The thumb's push in a pipette goes down a slender rod to the head of a piston. A spring pushes the rod back up until it meets an adjustable stop. With heights from the rod's lower end, at rest and at zero volume:

- The piston's head, 4.5 mm across, touches the lower end.
- Guide bores of 2.6 mm: one from 1.5 to 8.7 mm, the other from 62.8 mm up to 71.3.
- The lower face of that upper guide, at 62.8, is the stop. It takes up to 6.3 N at each return.
- From 61.3 mm down to the lower guide the rod runs in a 4 mm bore, and whatever meets the stop must enter this bore at each press.
- The thumb button's socket begins at 95.8 mm and is 5.5 mm deep. The button must pull off by hand.
- Travel up to 21.6 mm; thumb force up to 40 N; put in from above, before the upper guide.
- 50,000 a year.

Something on the rod must be wider than the 2.6 mm guide yet pass a 4 mm bore: a collar of 3.6 mm. Turning it from 3.6 mm bar would cut away half the metal over 101 mm. The collar and its cone hold only 9 mm³ more than the plain rod, under 2 mm of wire, so I upset them in one blow on stainless wire.

The rod is 2.5 mm across, which leaves 0.1 in both guides. Its length is 101.3 mm, to the bottom of the button's socket. As a free strut of that length it buckles at π² × 193,000 × 1.92 / 101.3² = 356 N, against 40.

The collar is 1.2 mm high and its upper face lies at 62.8 mm. It meets the stop on a ring of 4.9 mm², at 1.3 MPa. The 1 mm cone below it leads it into the 4 mm bore at each press. Both ends have a 0.3 mm chamfer, and the upper one is plain, so the button can slide off.

CAD program (CadQuery, mm):

```python
"""Operating rod. The cone under its collar leads that into the 4 mm bore."""

import cadquery as cq

LEAD = 1.6
UL_A_TURN = 10
STOP_UL = 110
LIMIT = STOP_UL / UL_A_TURN * LEAD
THREAD_Z = 30
WHEEL_H = 16
WHEEL_Z = 65
SCREW_GRIP = 6
SCREW_Z = THREAD_Z - LIMIT
BUSH_FLANGE_H = 1.2
CAL_H = 8.5
CAL_Z = WHEEL_Z + WHEEL_H - CAL_H
CAL_TRAVEL = CAL_Z - WHEEL_Z - SCREW_GRIP  # how far the stop can be adjusted, each way
ROD_D, COLLAR_D, COLLAR_H, COLLAR_CONE, POINT = 2.5, 3.6, 1.2, 1, 0.3
ROD_Z = SCREW_Z - BUSH_FLANGE_H - CAL_TRAVEL
BUTTON_Z = 105.5
BUTTON_GRIP = 5.5
ROD_L = BUTTON_Z + BUTTON_GRIP - ROD_Z
COLLAR_Z = CAL_Z - ROD_Z - COLLAR_H

rod = (
    cq.Workplane("XZ")
    .polyline(
        [
            (0, 0),
            (ROD_D / 2 - POINT, 0),
            (ROD_D / 2, POINT),
            (ROD_D / 2, COLLAR_Z - COLLAR_CONE),
            (COLLAR_D / 2, COLLAR_Z),
            (COLLAR_D / 2, COLLAR_Z + COLLAR_H),
            (ROD_D / 2, COLLAR_Z + COLLAR_H),
            (ROD_D / 2, ROD_L - POINT),
            (ROD_D / 2 - POINT, ROD_L),
            (0, ROD_L),
        ]
    )
    .close()
    .revolve(360, (0, 0, 0), (0, 1, 0))
)

result = rod
```
